Over each of two roof fans on a battery cabinet goes a cover that turns the outgoing air, at up to 50 °C, downward and keeps hose jets off the fan; it comes off when the filter is changed, and 200 a year are wanted. Heights count from the roof and the rest from the fan's axis: a vented deck, 390 mm from front to back, lies at 46 to 47.5 mm, and its two upturned side flanges are 394 mm apart outside at the foot, lean inward by 3° and take tapping screws of 5.5 mm at 67 mm high, 120 mm to front and back. On the deck stands a ring of filter mat, 310 mm square and 70 mm high, which the cover must press down by 5 to 8 mm so that no air slips over it, and the fan's fixings reach up to 78 mm.

At 200 a year an injection mould would not pay. A cover without undercuts can be formed from heated sheet over one raised tool, then trimmed and drilled. ABS forms well, stands 50 °C easily, and comes in a flame-retardant grade.

The hood is a shell with a 3 mm wall, 400 mm square at its open lower edge, so it slips over the deck with its flanges. Its sides lean by 3°, which lets it off the tool and lays it flat on the flanges.

It runs from 46 to 114 mm above the roof. Its ceiling at 111 mm leaves 63.5 mm over the deck and presses the mat down by 6.5 mm. The lower edge is level with the deck, so the vents face only downward.

Corners of 15 mm and a top edge of 6 mm keep the sheet from thinning sharply. Front and back each have a sloping facet. Four side holes of 6.5 mm take the screws, which come out for a filter change.

The part in CadQuery (millimetres):

```python
"""Hood."""

import math
import cadquery as cq

CLEAR = 6.5
HOOD_W, HOOD_TOP, HOOD_T, HOOD_DRAFT, HOOD_CORNER, HOOD_EDGE = 400, 114, 3, 3, 15, 6
FACET_Z, FACET_LOW, FACET_HIGH, FACET_DEEP = 64, 270, 322, 10
NECK_H = 46
HOOD_SCREW_Y, HOOD_SCREW_Z = 120, 21
BACK = (0, 1, 0)

HOOD_LEAN = math.tan(math.radians(HOOD_DRAFT))
HOOD_SIDES = [
    cq.Plane(
        (side * (HOOD_W / 2 - HOOD_SCREW_Z * HOOD_LEAN), 0, NECK_H + HOOD_SCREW_Z),
        BACK,
        (side, 0, HOOD_LEAN),
    )
    for side in (-1, 1)
]
HOOD_SCREWS = [(-HOOD_SCREW_Y, 0), (HOOD_SCREW_Y, 0)]


def hood_form(wall):
    """The hood's outside, or with a wall the room in it."""
    width, low = HOOD_W - 2 * wall, HOOD_W / 2 - wall - (FACET_Z - NECK_H) * HOOD_LEAN
    outline = cq.Sketch().rect(width, width).vertices().fillet(HOOD_CORNER - wall)
    form = (
        cq.Workplane("XY", origin=(0, 0, NECK_H))
        .placeSketch(outline)
        .extrude(HOOD_TOP - NECK_H - wall, taper=HOOD_DRAFT)
    )

    def trapezoid(wide, deep):
        half, y = (wide + wall) / 2, low - deep
        return [(-half, y), (half, y), (half + 20, y + 20), (-half - 20, y + 20)]

    # the sloping facet in front and behind; its flanks lie at 45 degrees
    facet = (
        cq.Workplane("XY", origin=(0, 0, FACET_Z - 2))
        .polyline(trapezoid(FACET_LOW, -0.5))
        .close()
        .workplane(offset=HOOD_TOP - FACET_Z + 2)
        .polyline(trapezoid(FACET_HIGH - 2 * FACET_DEEP, FACET_DEEP))
        .close()
        .loft(ruled=True)
    )
    form = form.cut(facet).cut(facet.mirror("XZ"))
    return form.edges(">Z").fillet(HOOD_EDGE - wall)


hood = hood_form(0).cut(hood_form(HOOD_T))
for side in HOOD_SIDES:
    hood = hood.cut(
        cq.Workplane(side)
        .workplane(offset=1)
        .pushPoints(HOOD_SCREWS)
        .circle(CLEAR / 2)
        .extrude(-HOOD_T - 2)
    )

result = hood
```
